We need the outer skin of a drone's aileron. The hinge line is the datum.

The aileron is 440 mm long and ends 50 mm behind the hinge. At the hinge the wing is about 13.5 mm thick. The wing's web stands 9.5 mm ahead of the hinge, and the surface swings 20° each way. A carbon tube 13 mm across is bonded in along the nose, its axis 0.1 mm ahead of the hinge, and keeps the surface straight. End pieces close the aileron; each has a 3 mm flange outside and a spigot 9 mm long that enters the skin.

The servo drives one end only, so the skin must carry the twist: 0.08 N m at survey speed. It stands in full sun, and weight this far out on the wing is unwelcome. There are two ailerons per aircraft and 100 aircraft a year.

The skin must carry twist, and a closed tube resists it best. I form two open halves from ASA sheet and bond them along nose and trailing edge.

The section is symmetric about the hinge: a nose of 7.5 mm radius and two flat flanks. Upper and lower halves are therefore the same piece turned over, and so are left and right. One forming tool makes all four in an aircraft.

The round nose is centred on the hinge, so its 2 mm gap to the web stays the same through the whole swing. It also fits round the 13 mm tube, which backs the front seam, and is therefore about 1.5 mm thicker than the wing there. At the rear a solid land 5 mm wide would have to be 1.2 mm thick in front, which a 0.75 mm sheet can't give. The sheet is therefore sanded flat there, which leaves a land about 1.8 mm wide and 0.5 mm thick at the edge, and filled adhesive joins the halves for another 3 mm ahead of it, where they stand up to 1 mm apart.

With a 0.75 mm wall and about 450 mm² enclosed, the shear is 80 / (2 × 450 × 0.75) = 0.12 MPa, and the far end lags by about 0.3°.

The sun asks more of the skin than twist does. 40 K would lengthen the ASA by about 0.35%, but the carbon tube holds it along the nose: 2000 × 0.0035 = 7 MPa there, fading toward the trailing edge. A flank 44 mm wide and 0.75 mm thick buckles at about 4 MPa, so bare flanks would ripple in full sun. I therefore ask the designer of the aileron's inner parts for a strip of rigid PVC foam, 150 kg/m³, 5 mm wide, 400 mm long and tapered like the flanks, from 8 mm high in front to 6.6 mm behind. It is bonded between both flanks 22 mm behind the hinge, with 0.1 mm for glue at each, and ends 8 mm short of both spigots, so that air and water pass round it. It halves the flanks' free width, which lifts the limit to about 9 MPa, and weighs about 2 g. The strip isn't drawn yet, and the aileron must not be made without it.

Each half is 433.8 mm long, which leaves 0.1 mm at each end flange.

CAD program (FreeCAD, mm):

```python
"""Aileron skin."""

import math
import FreeCAD as App
import Part
from FreeCAD import Vector

SEAM = 0.1  # glue line or play between flat faces
PARTING = 0.09  # each bonded half stops this far short of its parting plane
TE_HALF = 0.6
FLAP_CHORD = 50
FLAP_R = 7.5
FLAP_SKIN = 0.75
FLAP_CAP = 3
AILERON_L = 440


def flap_section(inset):
    """A control surface's section about its hinge line: a round nose and two flat flanks."""
    lean = math.atan2(TE_HALF, FLAP_CHORD) + math.acos(FLAP_R / math.hypot(FLAP_CHORD, TE_HALF))
    r, ny, nz = FLAP_R - inset, math.cos(lean), math.sin(lean)
    tip = max(TE_HALF - inset / nz, PARTING / 2 * bool(inset))  # inside, the flanks run on past the parting plane, where the sheet is sanded flat
    a, b, c, d = (Vector(0, *p) for p in ((r * ny, r * nz), ((r - tip * nz) / ny, tip), ((r - tip * nz) / ny, -tip), (r * ny, -r * nz)))
    flanks = Part.makePolygon([a, b, c, d])
    nose = Part.Arc(d, Vector(0, -r, 0), a).toShape()
    return Part.Face(Part.Wire(flanks.Edges + [nose]))


length = AILERON_L
half = length / 2 - FLAP_CAP - SEAM

skin = flap_section(0).translated(Vector(-half, 0, 0)).extrude(Vector(2 * half, 0, 0))
skin = skin.cut(flap_section(FLAP_SKIN).translated(Vector(-length / 2, 0, 0)).extrude(Vector(length, 0, 0)))
skin = skin.common(Part.makeBox(length, 3 * FLAP_CHORD, 2 * FLAP_R, Vector(-length / 2, -FLAP_CHORD, PARTING)))

result = skin
Part.show(result)
```
